The calf support of a powered exoskeleton has a foam cushion with openings over its fasteners. This is the layer that the wearer's leg touches.

- Cushion's inner face: a flat 24 mm wide, then arcs of 40 mm radius, 55 degrees front and rear; 70 mm high.
- It has six openings about 14 mm across. In four of them rivet ends lie 1.6 mm below the foam's surface.
- The leg must not feel openings or rivets, and skin or clothing must not catch in them.
- It goes in last, once all the fasteners are tight.
- Pressed and rubbed at every step, in a dry room.
- Ten a year.

A thin cover would sag into the 14 mm openings until it lay on the rivets, which are only 1.6 mm down. I use 3 mm fabric, stiff enough to bridge such a small gap and still soft on the leg. How well it does so under a real calf is to be tried. The foam gives too: once it is squeezed by 1.6 of its 5 mm, the liner rests on the rivets, however stiff it is. So the trial must press the leg on as hard as the drive does, and if the rivets are felt, the cushion must be firmer or thicker.

The liner has no holes, so there is nothing to catch skin or clothing. It covers the cushion edge to edge: 70 mm high and 55 degrees round each arc, or about 98 mm long when flat. One seam round the rim can hold both layers.

It is laser cut as a plain rectangle. As it is sewn in after the fasteners are tight, it needs no openings for tools; to reach a screw later, the mechanic unpicks the seam.

The part in CadQuery (millimetres):

```python
"""Calf liner.

x = 0 is the flat inner face of the metal backing behind the cushion; the cushion's own inner face, on which the liner lies, is at x = -10. z = 0 is at half height.
"""

from math import copysign, cos, radians, sin
import cadquery as cq

PAD_T = 5
CUFF_FLAT = 24
CALF_R = 50
BACKING_H = 70
BACKING_WRAP = 55
CUSHION_T = 5
LINER_T = 3


def polar(radius, angle):
    return radius * cos(radians(angle)), radius * sin(radians(angle))


def on_cuff(radius, angle, reach):
    """The point at that angle round a cuff from its flat side, and that far from the arc's centre."""
    x, y = polar(reach, angle)
    return x - radius, y + copysign(CUFF_FLAT / 2, angle)


def cuff_sector(radius, lift, thickness):
    """A layer that reaches as far round a cuff as its backing."""
    inner = radius + lift
    outer = inner + thickness
    return (
        cq.Workplane("XY")
        .moveTo(*on_cuff(radius, -BACKING_WRAP, outer))
        .threePointArc(on_cuff(radius, -BACKING_WRAP / 2, outer), (outer - radius, -CUFF_FLAT / 2))
        .lineTo(outer - radius, CUFF_FLAT / 2)
        .threePointArc(on_cuff(radius, BACKING_WRAP / 2, outer), on_cuff(radius, BACKING_WRAP, outer))
        .lineTo(*on_cuff(radius, BACKING_WRAP, inner))
        .threePointArc(on_cuff(radius, BACKING_WRAP / 2, inner), (inner - radius, CUFF_FLAT / 2))
        .lineTo(inner - radius, -CUFF_FLAT / 2)
        .threePointArc(on_cuff(radius, -BACKING_WRAP / 2, inner), on_cuff(radius, -BACKING_WRAP, inner))
        .close()
        .extrude(BACKING_H / 2, both=True)
    )


radius = CALF_R

result = cuff_sector(radius, -PAD_T - CUSHION_T - LINER_T, LINER_T)
```
